Between the two slots through which a carriage's wings reach out of a beam, the drive behind needs a cover. It fastens to a holder at each end, with M3 threads at ±223.5 mm from the beam's middle and ±22 from its mid-height; the wings run past 41.5 above and below mid-height, and the columns stand 456 apart. Behind the holders' front plane the carriage passes at 1.8 mm, in front of it the lift's plate at 7.2 mm, and a push of 20 N on the middle must not make the cover touch the carriage. One per machine, 150 a year, in view of the operator.

The strip is held only at its ends, 447 mm apart, and has 1.8 mm behind it. There is no room there for a stiffening fold, so thickness must do the work. At 3.04 mm, 20 N in the middle bends it 20 × 447³ / (48 × 210,000 × 187) = 0.95 mm, even if the ends are taken as free to tilt. Sheet of half that thickness would bend eight times as far and rub on the carriage. In front, 4.2 mm remain to the lift's plate, enough for low button heads.

It is 80 mm high, which leaves 1.5 mm to each wing, and 455.4 mm long, 0.3 mm short of each column. Four 3.4 mm holes and 1 mm corner radii complete it.

DC01 steel is three times as stiff as aluminium of the same thickness. The blank is laser-cut, stays flat and is powder-coated.

CAD program (build123d, mm):

```python
"""Beam strip."""

from functools import cache
from build123d import *

THICK = 3.04
SEAM = 0.3  # gap where two sheets meet
CLEAR = {3: 3.4, 4: 4.5, 5: 5.5, 6: 6.6, 8: 9}
COLUMN_IN = 228
BEAM_X = COLUMN_IN - SEAM
STRIP_H = 80
STRIP_SCREW_X = 223.5
STRIP_SCREW_Z = 22


@cache
def make_strip():
    with BuildPart() as strip:
        with BuildSketch():
            RectangleRounded(2 * BEAM_X, STRIP_H, 1)
            with GridLocations(2 * STRIP_SCREW_X, 2 * STRIP_SCREW_Z, 2, 2):
                Circle(CLEAR[3] / 2, mode=Mode.SUBTRACT)
        extrude(amount=THICK)
    return strip.part


result = make_strip()
```
